This short shaft turns the torch roll drive through a corner, from a mitre gear at its top to a spur wheel at its bottom. Measure down from the mitre pair's apex.

The mitre gear has 20 teeth of module 1.25 and an 8 mm bore from 9.5 to 22 mm, with a 2.5 mm cross pin at 18.5. Two bearings, 10 x 30 x 9, sit at 30 to 39 and 57 to 66. Loose sleeves fill 22 to 30 and 39 to 57, and the lower inner ring needs a shoulder at 66. The wheel has 75 teeth of module 1 at 72 to 80, on a centre distance of 60. A reducer's face lies at 80 and mustn't be touched. The shaft goes in from below through a 51 mm bore.

It carries 2.1 N m at peak and turns at up to 5833 rpm, in grease. The shop can't grind teeth. 300 a year.

Centre distance and wheel leave 45 teeth, 47 mm over the tips, which passes the 51 mm bore. Teeth and shaft are one piece of 16MnCr5, so there's no joint to work loose at 5800 rpm. It's turned, cross drilled, hobbed and case hardened.

Hardening moves the flanks and they can't be ground, so each tooth is made 0.07 mm thin. The bearing seats are ground to 10.01.

The diameters step up from the top, 8, 10 and 15 mm, so gear, sleeves and bearings all go on from one end. The 15 mm step from 66 to 72 is the shoulder for the lower ring. The teeth stop at 79, 1 mm short of the reducer. Tooth force is 2.1 / 0.0225 ≈ 93 N. It bends the 10 mm neck, at the middle of the lower bearing, by about 14 MPa, and torsion in the 8 mm end is about 21 MPa before the pin hole. The mitre gear bends the shaft more. The middle of its teeth is 10.6 mm from the axis and 10.6 mm below the apex, so their force is 2.1 / 0.0106 ≈ 198 N, 23.9 mm above the middle of the upper bearing. There it bends the 10 mm shaft by about 48 MPa, which is still low for this steel.

The model, in CadQuery:

```python
"""Pinion shaft. The origin is the mitre pair's apex, and +z points down, so the teeth are at the model's upper end."""

import math
import cadquery as cq

FINE_PRESS = 0.01


def polar(r, angle):
    return r * math.cos(math.radians(angle)), r * math.sin(math.radians(angle))


def turned(d, low, high, chamfer=0.4):
    """A turned step from low to high, with its lower corner chamfered."""
    return cq.Workplane("XY", origin=(0, 0, low)).circle(d / 2).extrude(high - low).faces("<Z").edges().chamfer(chamfer)


def tooth_flank(module, teeth, backlash, steps=4):
    """(radius, half angle) along an involute flank of 20 degrees, from root to tip."""
    pitch_r, involute = module * teeth / 2, lambda a: math.tan(a) - a
    base_r, root_r, tip_r = pitch_r * math.cos(math.radians(20)), pitch_r - 1.25 * module, pitch_r + module
    half = (math.pi * module / 2 - backlash) / (2 * pitch_r) + involute(math.radians(20))
    radii = [root_r + (tip_r - root_r) * k / steps for k in range(steps + 1)]
    return [(r, math.degrees(half - involute(math.acos(min(base_r / r, 1))))) for r in radii]


def tooth_gaps(module, teeth, backlash, low, high):
    """The gaps around a spur gear's outline, with a tooth on +X."""
    flank, step = tooth_flank(module, teeth, backlash), 360 / teeth
    gaps = cq.Workplane("XY", origin=(0, 0, low)).circle(module * (teeth / 2 + 2))
    for k in range(teeth):
        rise = [polar(r, k * step - a) for r, a in flank]
        fall = [polar(r, k * step + a) for r, a in reversed(flank)]
        gaps = (
            gaps.spline(rise)
            .threePointArc(polar(flank[-1][0], k * step), fall[0])
            .spline(fall)
            .lineTo(*polar(flank[0][0], (k + 1) * step - flank[0][1]))
        )
    return gaps.close().extrude(high - low)


MITRE_BACK = 22
MITRE_BORE = 8
MITRE_PIN = 18.5
MITRE_PIN_D = 2.5
A6_MODULE, A6_PINION_COUNT, A6_BACKLASH = 1, 45, 0.07
A6_TEETH = (72, 80)
PINION_BEARINGS, A6_PINION_TEETH = (30, 57), (A6_TEETH[0], A6_TEETH[1] - 1)  # the pinion stays clear of the reducer's face

pinion = (
    turned(A6_MODULE * (A6_PINION_COUNT + 2), *A6_PINION_TEETH)
    .faces(">Z").edges().chamfer(0.4)
    .cut(tooth_gaps(A6_MODULE, A6_PINION_COUNT, A6_BACKLASH, *A6_PINION_TEETH))
)

mitre_pin_hole = cq.Workplane("YZ", origin=(0, 0, MITRE_PIN)).circle(MITRE_PIN_D / 2).extrude(MITRE_BORE, both=True)

shaft = (
    turned(MITRE_BORE - 0.02, 11, MITRE_BACK)
    .union(turned(10 + FINE_PRESS, MITRE_BACK, PINION_BEARINGS[1] + 9))
    .union(turned(15, PINION_BEARINGS[1] + 9, A6_TEETH[0]))
    .union(pinion)
    .cut(mitre_pin_hole)
)

result = shaft
```
